At the top of a screw jack, a horizontal crank shaft drives a vertical screw through two bevel gears. Design the housing that holds them. The datum is the point where both axes cross.

- Gears: 40.2 mm across; their backs lie 30 mm from the datum, one below it and one to the side.
- Crank: runs right through, in a flanged bush at each side. Each bush has a 12 mm seat and a flange 1 mm thick, inside.
- Screw's bearing plate: a 19.95 mm spigot from below, with a 28 mm shoulder that pushes up with 3.4 kN.
- Jack tube: 50 mm square, top end 35 mm below the datum. The housing is joined to it.

The screw has 1 mm of end float downward. Gears and pins are fitted from the front, and plastic covers will plug the openings 6 mm deep. It works outdoors. Yearly need: 1,000.

A short piece of square tube laid on its side already has the walls, the floor and two open ends for fitting the gears. I saw it from 70 × 4 mm tube in S355.

The inner walls lie 31 mm from the crossing. That leaves 1 mm behind the side gear for the bush flange, and 1 mm under the lower gear for the screw's end float. The floor's underside is at 35 mm, exactly on the jack tube. The tube's 50 mm square lands on the flat of the floor, with room for a weld all round.

The length is 56 mm: the gears reach 20.1 mm each way, and a 6 mm cover plug then stops 1.9 mm short of them.

The two 12 mm bush seats and the 20 mm spigot hole are drilled and reamed in one jig, because their alignment sets the gear mesh. The bearing's shoulder pushes against the floor from below, so no screws carry the lifting load. It is plated after welding.

The part in FreeCAD (millimetres):

```python
"""Gear housing."""

import FreeCAD as App
import Part
from FreeCAD import Vector

TUBE_R = 6
PLATE_SPIGOT = 20
CASE_A, CASE_WALL, CASE_L = 70, 4, 56
ROD_D = 10


def bit(at, along, d, depth, sink=0):
    """The room of a hole from at, with a 90 degree countersink if it has one."""
    at, along = Vector(*at), Vector(*along)
    if not sink:
        return Part.makeCylinder(d / 2, depth, at, along)
    mouth = (sink - d) / 2
    cone = Part.makeCone(sink / 2, d / 2, mouth, at, along)
    return cone.fuse(Part.makeCylinder(d / 2, depth - mouth, at + along * mouth, along))


def drill(shape, at, along, d, depth, sink=0):
    return shape.cut(bit(at, along, d, depth, sink))


def rounded_bar(a, r, length):
    """A square bar along Y, centred on the origin, with its long edges rounded."""
    bar = Part.makeBox(a, length, a, Vector(-a / 2, -length / 2, -a / 2))
    long_edges = [e for e in bar.Edges if e.BoundBox.YLength > length / 2]
    return bar.makeFillet(r, long_edges)


def square_tube(a, wall, length):
    return rounded_bar(a, TUBE_R, length).cut(rounded_bar(a - 2 * wall, TUBE_R - wall, length))


CRANK_BUSH = (ROD_D, 12, 7, 18)  # bore, seat, length, flange

housing = square_tube(CASE_A, CASE_WALL, CASE_L)
housing = drill(housing, (-CASE_A / 2, 0, 0), (1, 0, 0), CRANK_BUSH[1], CASE_A)
housing = drill(housing, (0, 0, -CASE_A / 2), (0, 0, 1), PLATE_SPIGOT, CASE_WALL, sink=PLATE_SPIGOT + 1.2)

result = housing
Part.show(result)
```
